Top end of a forearm crutch, used with a walking exoskeleton. The cuff keeps the forearm beside the tube, so that the wearer steers the crutch with his arm and not just his wrist.

Datum is the upper end of the tube, which is 28 mm across. A hole for an M5 bolt goes through it from side to side, 40 mm below that end. The forearm lies in front of the tube, and the hand goes in from above.

Forearms in a sleeve are up to 85 mm thick. They lean back against the tube and push sideways on the cuff with up to 30 N. The open tube end must not be able to hurt anyone. Sweat and knocks are normal. Each user has two crutches, which makes 100 a year.

I join a sleeve and a ring in one print of PA12, painted. Two separate pieces would need a joint just where the side push is greatest.

The sleeve has a 28.3 mm bore, 85 mm deep, and a closed 6 mm top that covers the tube's end. The M5 bolt crosses it between two flats, 12 mm high, 8.7 mm wide and 37 mm apart, so that head and nut bear squarely.

The ring is 93 mm inside, which leaves room round an 85 mm forearm. A 20 mm gap at the front lets it give a little. Its wall is 3.5 mm thick and about 48 mm high at the sleeve. There 30 N at 49 mm gives 1.5 N m, about 15 MPa, a third of what the material bears.

Toward the front the ring slopes down and narrows to about 38 mm.

CAD program (build123d, mm):

```python
"""Forearm cuff. Z runs along the tube from its top; the ring is open at the front."""

import cmath
from collections import namedtuple
from math import tan
from build123d import *

CLEAR = {2: 2.4, 3: 3.4, 4: 4.5, 5: 5.5, 6: 6.6}
SLEEVE_D = 38
BOLT_FLAT = 18.5
UPPER_TUBE = (28, 1.2)
CUFF_DROOP = 34
Leg = namedtuple("Leg", "start heading length bend")  # a straight or an arc; points are complex numbers, bend is 1 / radius


def track(corners, closed=False):
    """Straights and arcs through corners (x, y, radius)."""
    points, arcs = [complex(x, y) for x, y, _ in corners], []
    for i, (p, (_, _, r)) in enumerate(zip(points, corners)):
        if not r:
            arcs.append((p, p, None))
            continue
        come, go = p - points[i - 1], points[(i + 1) % len(points)] - p
        come, go = come / abs(come), go / abs(go)
        turn = cmath.phase(go / come)
        reach = r * tan(abs(turn) / 2)
        arcs.append((p - come * reach, p + go * reach, Leg(p - come * reach, come, r * abs(turn), turn / abs(turn) / r)))
    legs = []
    for i, (_, end, arc) in enumerate(arcs):
        legs += [arc] if arc else []
        run = arcs[(i + 1) % len(arcs)][0] - end
        if abs(run) > 1e-6 and (closed or i + 1 < len(arcs)):
            legs.append(Leg(end, run / abs(run), abs(run), 0))
    return legs


def on_leg(leg, s, offset=0):
    """The point s along a leg and offset to its left, and the heading there."""
    turn = cmath.exp(1j * leg.bend * s)
    run = (turn - 1) / (1j * leg.bend) if leg.bend else s
    return leg.start + leg.heading * (run + 1j * offset * turn), leg.heading * turn


def leg_edge(leg, offset=0):
    a, m, b = ((p.real, p.imag) for p, _ in (on_leg(leg, f * leg.length, offset) for f in (0, 0.5, 1)))
    return Edge.make_three_point_arc(a, m, b) if leg.bend else Edge.make_line(a, b)


def outline(corners, inset=0):
    """The face inside corners (x, y, radius), drawn in by inset."""
    points = [complex(x, y) for x, y, _ in corners]
    if sum((a.conjugate() * b).imag for a, b in zip(points, points[1:] + points[:1])) < 0:
        return outline(corners[::-1], inset)
    moved = []
    for i, (p, (_, _, r)) in enumerate(zip(points, corners)):
        come, go = p - points[i - 1], points[(i + 1) % len(points)] - p
        turn = cmath.phase(go / come)
        p += inset * come / abs(come) * (1j - tan(turn / 2))
        moved.append((p.real, p.imag, r and max(r - inset * turn / abs(turn), 0)))
    return Face(Wire([leg_edge(leg) for leg in track(moved, closed=True)]))


def frame(x0, x1, y0, y1, r=0):
    return [(x0, y0, r), (x1, y0, r), (x1, y1, r), (x0, y1, r)]


def oblong(x0, x1, y0, y1, r=0):
    return outline(frame(x0, x1, y0, y1, r))


def disc(d, x=0, y=0):
    return Face(Wire.make_circle(d / 2, Plane((x, y, 0))))


def slab(face, low, high, mode=Mode.ADD, plane=Plane.XY):
    extrude(plane.offset(low) * face, amount=high - low, dir=plane.z_dir, mode=mode)


def cut(face, low, high, plane=Plane.XY):
    slab(face, low, high, Mode.SUBTRACT, plane)


def posts(points, d, low, high, plane=Plane.XY, mode=Mode.ADD):
    extrude([plane.offset(low) * disc(d, *p) for p in points], amount=high - low, dir=plane.z_dir, mode=mode)


def holes(points, d, low, high, plane=Plane.XY):
    posts(points, d, low, high, plane, Mode.SUBTRACT)


def broken(profile):
    """A profile of (diameter, z) as (radius, z); a third number chamfers that corner."""
    points, out = [complex(p[0] / 2, p[1]) for p in profile], []
    for i, (p, given) in enumerate(zip(points, profile)):
        near = (points[i - 1], points[(i + 1) % len(points)])
        out += [p + (q - p) / abs(q - p) * given[2] for q in near] if len(given) > 2 else [p]
    return [(p.real, p.imag) for p in out]


def turned(profile, mode=Mode.ADD):
    revolve(Plane.XZ * Face(Wire.make_polygon(broken(profile))), Axis.Z, mode=mode)


SIDE = Plane.XZ  # x, z of the cuff; its normal points to the left
CUFF_BOLT = -40


def cross_bolt(z):
    """A hole through a sleeve, with a flat for the head and one for the nut."""
    holes([(0, z)], CLEAR[5], -SLEEVE_D, SLEEVE_D, SIDE)
    for hand in (1, -1):
        holes([(0, z)], 12, hand * BOLT_FLAT, hand * SLEEVE_D, SIDE)


centre, d = -66, 100
with BuildPart() as cuff:
    turned([(0, -85), (SLEEVE_D - 7, -85), (SLEEVE_D, -60), (SLEEVE_D, 6, 4), (0, 6)])
    with BuildPart():
        slab(disc(d, centre, 0), -85, 6)
        cut(disc(d - 7, centre, 0), -85, 6)
        cut(oblong(centre - d, centre, -10, 10), -85, 6)
        slab(outline([(0, 4, 0), (centre - 51, 4 - CUFF_DROOP, 8), (centre - 51, -34 - CUFF_DROOP, 8), (0, -46, 0)]), -d, d, Mode.INTERSECT, SIDE)
    cut(disc(UPPER_TUBE[0] + 0.3), -85, 0)
    cross_bolt(CUFF_BOLT)

result = cuff.part
```
